A crop-spraying drone needs a floor for the front of its body that carries three arm sockets and keeps spray off the electronics. Positions are (x, y) from the drone's middle, y forward, with z from the arm axes. Two 25 x 40 mm beams lie on it at x ±125.5, z -25, up to y 215; their M5 bolts at x ±120.5, y 143 and 197 run in 10 mm metal bushes and also hold leg seats at z -36. The sockets' undersides are at z -21, with M5 screws from below at (±190, 340), (±150.5, 333), (±13.5, 352) and (±13.5, 392); each socket pulls with up to 1.6 kN. A 160 x 100 mm board lies at z -19 on M3 screws at (±73, 135), (±73, 221) and (±22.5, 221). Motor plugs of 21 x 10 mm must pass in. A lid seals above, at z 47.7. The tank's face, at y 95, needs a stop. A pump bracket hangs from (-48, 225) and (-48, 247); two hose tees hang from 2.9 mm screws at (12, 293) and (78, 317), and a flow meter from one at (-43, 293). The leads of pump and meter go down through a 22 mm grommet at (-83, 236). Yearly need: 2,000.

The tray joins many points at different heights, so I mould it in PA6-GF30, with everything drawn straight up or down.

The floor is 3 mm thick on a grid of ribs 8 mm deep. Metal bushes line the holes under the sockets, so the screws don't crush the nylon. If friction carried nothing, a side socket's two bushes would press with 800 N / (8 x 7 mm) = 14 MPa.

A closed wall round the board rises to z 45 and leaves 2.7 mm for a seal under the lid. Three 25 mm holes in its front let the plugs through, which measure at most 23.3 mm from corner to corner; two at the sides take other leads. All five are drilled after moulding, which saves slides in the tool. The two at x ±45 need a short cutter in an angle head: a wall stands 64 mm in front of them, and the floor lies 15 mm under their axes.

Six low posts take M3 inserts for the board. Blind bosses below take the bracket's screws without opening the floor. A ledge with a lead-in stands 0.7 mm from the tank's face.

The model, in build123d:

```python
"""Front tray. Its shell also serves a rear tray, which isn't drawn here."""

import math
from build123d import *

ARM_Z = 515  # arm axes above the ground; body pieces count their heights from here
ROTOR_CIRCLE = 860  # radius of the regular hexagon of motors
SWEEP = 10  # side arms, away from the cross axis
REAR_ARM, FRONT_ARM, CENTRE_ARM = 583, 519, 425  # fold pivot to motor
REAR_LEAN = 8  # the rear hinges lean, so that these arms fold up past the front pair
DRAFT, LEAST_DRAFT = 1.0, 0.6
ARMS = [
    ("rear right", -30, -SWEEP, REAR_ARM, REAR_LEAN, 1, 113),
    ("rear left", 210, 180 + SWEEP, REAR_ARM, 180 - REAR_LEAN, 1, 84),
    ("front right", 30, SWEEP, FRONT_ARM, 180, -1, -12),
    ("front left", 150, 180 - SWEEP, FRONT_ARM, 0, -1, 65),
    ("nose", 90, 90, CENTRE_ARM, -90, 1, 90),
    ("tail", -90, -90, CENTRE_ARM, -90, -1, 10),
]
FRONT_ARMS = (2, 3, 4)
TRAY_HALF, TRAY_START, TRAY_TIP = 141, 105, 401
RIB_BOTTOM, FLOOR_UNDER, FLOOR_TOP, WALL_TOP = -36, -28, -25, 20
TRAY_WALL, TRAY_RIB = 3.0, 2.2
FLANK = 30.5  # side arm's axis to the outside of the walls beside its socket
WAIST_X, TIP_HALF = 121, 56
KNEE_X = 106  # the wall beside a socket turns here to meet the rim squarely
SWING_HALF = 25.5  # room for the nose or tail arm as it folds down
WING_X = 197
CROSS_WALL = 268
UNDER_RIBS_X, UNDER_RIBS_Y = (-101, -62, -24, 24, 62, 101), (126, 170, 215, 256, 292, 342, 372)
BAY_HALF, BAY_START, BAY_TOP = 108, 115, 45  # splash-proof avionics bay
GROMMET_HOLE, GROMMET_Z, GROMMET_Y, GROMMET_X = 25, -10, 248, (-45, 0, 45)  # a motor's plug passes the hole
FLOOR_GROMMET, FLOOR_HOLE, TRUNK_Z = (-83, 236), 22, 1
INSERT_D, INSERT_L = 4, 6
BEAM_X = 125.5
BEAM_W = 25
BOLT_X = 120.5
BOLT_SLEEVE = 10
LIMITER_D, KNURL = 8, 0.1  # bushes under the sockets' screws; a knurled bush is so much larger than its hole
LIMITER_HOLE = LIMITER_D - KNURL
WING_LOBE = 20  # the wing's floor runs round the outer bush of a front socket
SOCKET_HALF = 21
SOCKET_WEBS = (-43, -83)
SIDE_SCREW_Y = -8
RIM_SCREW_Z = 13.5
TEE_LUG = -12
LEG_Y = 170
SEAT_BOLTS = (-27, 27)
TANK_STOP, TANK_STOP_HALF = 95.7, 86  # a ledge of each tray stops the tank's belly fore and aft
PUMP_AT = (-103, 236)
BRACKET_SCREWS = [(-48, PUMP_AT[1] - 11), (-48, PUMP_AT[1] + 11)]
FRONT_TEES = [(12, 305, 0), (78, 305, 180)]  # place and heading
METER_AT = (-43, 305)
BOARD_Y = 178
BOARD_Z = -19
BOARD_POSTS = [(s * 73, t * 43) for s in (1, -1) for t in (1, -1)]
BOARD_SCREWS = [(-22.5, 43), (22.5, 43)]
ADD, CUT, KEEP = Mode.ADD, Mode.SUBTRACT, Mode.INTERSECT
ALONG_X = Plane.YZ


def sin(degrees):
    return math.sin(math.radians(degrees))


def cos(degrees):
    return math.cos(math.radians(degrees))


def tan(degrees):
    return math.tan(math.radians(degrees))


def outline(points, radius=0):
    with BuildSketch() as sketch:
        Polygon(*points, align=None)
        if radius:
            fillet(sketch.vertices(), radius)
    return sketch.face()


def oblong(x0, x1, y0, y1, radius=0):
    return outline([(x0, y0), (x1, y0), (x1, y1), (x0, y1)], radius)


def both_sides(half):
    return [*half, *((-x, y) for x, y in reversed(half))]


def inset(points, by):
    """An anticlockwise polygon with every side moved inward."""
    moved = []
    for before, corner, after in zip(points[-1:] + points, points, points[1:] + points[:1]):
        a, b = ((Vector(q) - Vector(p)).normalized().rotate(Axis.Z, 90) for p, q in ((before, corner), (corner, after)))
        moved.append(tuple(Vector(corner) + (a + b) * (by / (1 + a.dot(b))))[:2])
    return moved


def pad(faces, start, end, draft=0, on=Plane.XY, mode=ADD):
    """Extrudes sketches from start to end along the plane's normal; with draft they narrow toward the end."""
    solids, height = [], (0, 0, abs(end - start))
    for face in faces if isinstance(faces, list) else [faces]:
        solid = Solid.extrude_taper(face, height, draft) if draft else Solid.extrude(face, height)
        solids.append(on.offset(start).location * (solid if solid.center().Z * (end - start) > 0 else solid.mirror(Plane.XY)))
    add(solids, mode=mode)


def pegs(places, start, end, d, draft=0, on=Plane.XY, mode=ADD):
    """Round bosses, or holes, of diameter d at the start."""
    length, solids = abs(end - start), []
    for u, v in places:
        foot = Plane(on.from_local_coords((u, v, start)), on.x_dir, on.z_dir * math.copysign(1, end - start))
        solids.append(Solid.make_cone(d / 2, d / 2 - length * tan(draft), length, foot) if draft else Solid.make_cylinder(d / 2, length, foot))
    add(solids, mode=mode)


def strip(p, q, width):
    side = (Vector(q) - Vector(p)).normalized().rotate(Axis.Z, 90) * (width / 2)
    return outline([tuple(v)[:2] for v in (Vector(p) - side, Vector(q) - side, Vector(q) + side, Vector(p) + side)])


def turned(profile, on=Plane.XY, mode=ADD):
    """Revolves (radius, height) points about the plane's normal."""
    add(on.location * Solid.revolve(Plane.XZ.location * outline(profile), 360, Axis.Z), mode=mode)


def hole(at, along, d, depth, **more):
    return {"at": list(at), "along": list(along), "d": d, "depth": depth, **more}


def drilled(holes):
    """Jig-drilled holes, with the drill's point; a tapped length stands at the thread's major diameter."""
    for h in holes:
        r, depth = h.get("ream", h["d"]) / 2, h["depth"]
        mouth = [(h["tap"] / 2, -0.5), (h["tap"] / 2, h["tap_depth"]), (r, h["tap_depth"])] if "tap" in h else [(r, -0.5)]
        if "countersink" in h:
            mouth = [(h["countersink"] / 2 + 0.5, -0.5), (r, h["countersink"] / 2 - r)]
        drill, half_angle = h["d"] / 2, h.get("angle", 118) / 2
        step = [(r, depth)] if "ream" in h else []
        point = [*step, (drill, depth), (0, depth + drill * cos(half_angle) / sin(half_angle))]
        turned([(0, -0.5), *mouth, *point], Plane(h["at"], z_dir=h["along"]), CUT)


def spot(place, *point):
    return tuple(round(v, 3) for v in (place * Pos(*point)).position)


BODY = Pos(0, 0, ARM_Z)
FRONT = BODY
FLIP = Rot(180, 0, 0)
MOTORS = [BODY * Pos(ROTOR_CIRCLE * cos(a[1]), ROTOR_CIRCLE * sin(a[1])) * Rot(0, 0, a[2]) for a in ARMS]
LEVELS = [m * Pos(-a[3], 0, 0) for m, a in zip(MOTORS, ARMS)]
FOLDS = [p * Rot(a[4], 0, 0) for p, a in zip(LEVELS, ARMS)]
UPRIGHT = [f * FLIP if a[4] > 90 else f for f, a in zip(FOLDS, ARMS)]  # bolt heads on top
SOCKET_SCREWS = [[f * Pos(x, SIDE_SCREW_Y) * (FLIP if a[4] < 90 else Pos()) * Pos(0, 0, -FLOOR_UNDER) for x in SOCKET_WEBS] for f, a in zip(FOLDS[:4], ARMS)]
SOCKET_SCREWS += [[f * Pos(x, -FLOOR_UNDER, s * RIM_SCREW_Z) * Rot(-90, 0, 0) for x in SOCKET_WEBS for s in (1, -1)] for f in FOLDS[4:]]
BEAM_BOLTS = [(s * BOLT_X, LEG_Y + y) for s in (1, -1) for y in SEAT_BOLTS]  # on each tray


def side_y(x):
    """The axis of a side arm, seen from above."""
    return ROTOR_CIRCLE * sin(30) - (ROTOR_CIRCLE * cos(30) - abs(x)) * tan(SWEEP)


def tray_rim(wings):
    wing = [(TRAY_HALF, side_y(TRAY_HALF) - FLANK), (WING_X - 2, side_y(WING_X - 2) - FLANK), (WING_X - 5, side_y(WING_X - 5) + FLANK)] if wings else [(TRAY_HALF, side_y(TRAY_HALF) + FLANK)]
    return both_sides([(TRAY_HALF, TRAY_START), *wing, (WAIST_X, side_y(WAIST_X) + FLANK), (TIP_HALF, TRAY_TIP)])


def ring_wall(points, start, end, thick):
    """A closed wall inside the polygon, drafted on both faces from the start."""
    lean = abs(end - start) * tan(LEAST_DRAFT)
    with BuildPart() as wall:
        pad(outline(points), start, end, LEAST_DRAFT)
        pad(outline(inset(points, thick - lean)), end, start, LEAST_DRAFT, mode=CUT)
    return wall.part


def box_points(half, y0, y1):
    return both_sides([(half, y0), (half, y1)])


def under_ribs(keep_clear=None):
    """The grid of ribs under the floor, with its rim."""
    rim = tray_rim(False)
    with BuildPart() as grid:
        pad([strip((x, 0), (x, TRAY_TIP), TRAY_RIB) for x in UNDER_RIBS_X] + [strip((-TRAY_HALF, y), (TRAY_HALF, y), TRAY_RIB) for y in UNDER_RIBS_Y], FLOOR_UNDER, RIB_BOTTOM, DRAFT)
        pad(outline(inset(rim, 1)), FLOOR_UNDER, RIB_BOTTOM, mode=KEEP)
        if keep_clear:
            pad(keep_clear, FLOOR_UNDER, RIB_BOTTOM, mode=CUT)
        add(ring_wall(rim, FLOOR_UNDER, RIB_BOTTOM, 2.4))
    return grid.part


def in_tray(place, tray):
    return tray.inverse() * place


def tee_screw(x, y, heading):
    return x - TEE_LUG * sin(heading), y + TEE_LUG * cos(heading)


def screw_bosses(places, screw, depth=9):
    """Blind bosses under the floor for thread-forming screws from below."""
    pegs(places, FLOOR_UNDER, RIB_BOTTOM, 2.4 * screw, DRAFT)
    if RIB_BOTTOM + depth + 2 > FLOOR_TOP:
        pegs(places, FLOOR_TOP, RIB_BOTTOM + depth + 2.5, 1.8 * screw, DRAFT)
    pegs(places, RIB_BOTTOM, RIB_BOTTOM + depth, round(0.8 * screw, 1), mode=CUT)


def tray_shell(wings, tray, arms):
    """What both trays have: floor, walls, the tank's stop, and the seats of three sockets and two beams."""
    rim = tray_rim(wings)
    pad(outline(rim), FLOOR_UNDER, FLOOR_TOP)
    add(ring_wall(rim, FLOOR_TOP, WALL_TOP, TRAY_WALL - 0.1))
    walls = []
    for s in (1, -1):
        beside = lambda x, side: (s * x, side_y(x) + side * (FLANK - TRAY_WALL / 2 - 0.2))
        centre = s * (SWING_HALF + TRAY_WALL / 2)
        knee = beside(KNEE_X, 1)
        pegs([knee], FLOOR_TOP, WALL_TOP, TRAY_WALL + 0.4, LEAST_DRAFT)
        walls += [(knee, beside(SWING_HALF + 1, 1)), (knee, (knee[0] + s * 6.8, knee[1] + 8.8)), ((centre, side_y(SWING_HALF) + FLANK - 3.5), (centre, TRAY_TIP - 1)),
                  (beside(TRAY_HALF - 1, -1), beside(97, -1)), ((s * 98, side_y(97) - FLANK + 3), (s * 98, CROSS_WALL - 1))]
    walls += [((s * (TRAY_HALF - 1), CROSS_WALL - 1.7), (s * (BAY_HALF - 1 if wings else 96.5), CROSS_WALL - 1.7)) for s in (1, -1)]
    pad([strip(p, q, TRAY_WALL) for p, q in walls], FLOOR_TOP, WALL_TOP, LEAST_DRAFT)
    # ways for the beams and the sockets through the walls
    pad([oblong(s * (BEAM_X - BEAM_W / 2 - 0.8), s * (BEAM_X + BEAM_W / 2 + 0.7), TRAY_START - 2, TRAY_START + 6) for s in (1, -1)], WALL_TOP + 1, FLOOR_TOP, LEAST_DRAFT, mode=CUT)
    pad(oblong(-SOCKET_HALF - 1.2, SOCKET_HALF + 1.2, TRAY_TIP - 6, TRAY_TIP + 3), WALL_TOP + 1, FLOOR_TOP, LEAST_DRAFT, mode=CUT)
    for k in arms[:2]:
        level, fold = in_tray(LEVELS[k], tray), in_tray(UPRIGHT[k], tray)
        pad(oblong(SOCKET_WEBS[0] - 8, 0, -26.6, 26.6), WALL_TOP + 1, FLOOR_TOP, LEAST_DRAFT, Plane(level), CUT)
        with BuildPart() as seat:
            pad([oblong(x - 1.4, x + 1.4, -20, 20) for x in SOCKET_WEBS], FLOOR_TOP, FLOOR_TOP + 9, DRAFT, Plane(level))
            pegs([spot(in_tray(s, tray), 0, 0, -4)[:2] for s in SOCKET_SCREWS[k]], FLOOR_TOP, FLOOR_TOP + 9, 13, DRAFT)
            split(bisect_by=Plane(fold).offset(-SOCKET_HALF), keep=Keep.BOTTOM)
        add(seat.part)
    centre = [spot(in_tray(s, tray), 0, 0, 0)[:2] for s in SOCKET_SCREWS[arms[2]]]
    pegs(centre, FLOOR_TOP, -SOCKET_HALF, 12.5, DRAFT)
    pegs(centre, FLOOR_UNDER, -SOCKET_HALF, LIMITER_HOLE, mode=CUT)
    pegs(BEAM_BOLTS, FLOOR_UNDER, RIB_BOTTOM, BOLT_SLEEVE + 7, DRAFT)
    pegs(BEAM_BOLTS, RIB_BOTTOM, FLOOR_TOP, BOLT_SLEEVE - KNURL, mode=CUT)
    # the tank's stop: a ledge with a lead-in, on a skirt and ribs
    pad(outline([(TANK_STOP, FLOOR_UNDER), (TRAY_START + 1, FLOOR_UNDER), (TRAY_START + 1, FLOOR_TOP), (TANK_STOP + 2.5, FLOOR_TOP)]), -TANK_STOP_HALF, TANK_STOP_HALF, on=ALONG_X)
    ribs = [strip((x, TANK_STOP + 1), (x, TRAY_START + 1.5), TRAY_RIB) for x in range(-80, 81, 32)]
    pad([oblong(-TANK_STOP_HALF, TANK_STOP_HALF, TANK_STOP, TANK_STOP + TRAY_WALL), *ribs], FLOOR_UNDER, RIB_BOTTOM, DRAFT)


FRONT_TRAY_HOLES = [hole((x, CROSS_WALL, GROMMET_Z), (0, -1, 0), GROMMET_HOLE, 4.5) for x in GROMMET_X]
FRONT_TRAY_HOLES += [hole((s * TRAY_HALF, GROMMET_Y, TRUNK_Z), (-s, 0, 0), GROMMET_HOLE, TRAY_HALF - BAY_HALF + 4.5) for s in (1, -1)]  # through the outer wall too
AVIONICS_BAY = box_points(BAY_HALF, BAY_START, CROSS_WALL)
machined = True

with BuildPart() as tray:
    tray_shell(True, FRONT, FRONT_ARMS)
    add([under_ribs(), ring_wall(AVIONICS_BAY, FLOOR_TOP, BAY_TOP, 3.5)])
    pegs([spot(in_tray(SOCKET_SCREWS[k][0], FRONT), 0, 0, 0)[:2] for k in (2, 3)], FLOOR_UNDER, FLOOR_TOP, WING_LOBE, DRAFT)
    pegs([spot(in_tray(s, FRONT), 0, 0, 0)[:2] for k in (2, 3) for s in SOCKET_SCREWS[k]], FLOOR_UNDER, -SOCKET_HALF, LIMITER_HOLE, mode=CUT)
    board = [(x, BOARD_Y + y) for x, y in BOARD_POSTS + BOARD_SCREWS]
    pegs(board, FLOOR_TOP, BOARD_Z, 8.4, DRAFT)
    pegs(board, BOARD_Z, BOARD_Z - INSERT_L - 1, INSERT_D, mode=CUT)
    screw_bosses([tee_screw(*t) for t in FRONT_TEES] + [tee_screw(*METER_AT, 0)], 2.9)
    screw_bosses(BRACKET_SCREWS, 4.2, 11)
    pegs([FLOOR_GROMMET], FLOOR_UNDER, FLOOR_TOP, FLOOR_HOLE, mode=CUT)
    if machined:
        drilled(FRONT_TRAY_HOLES)

result = tray.part
```
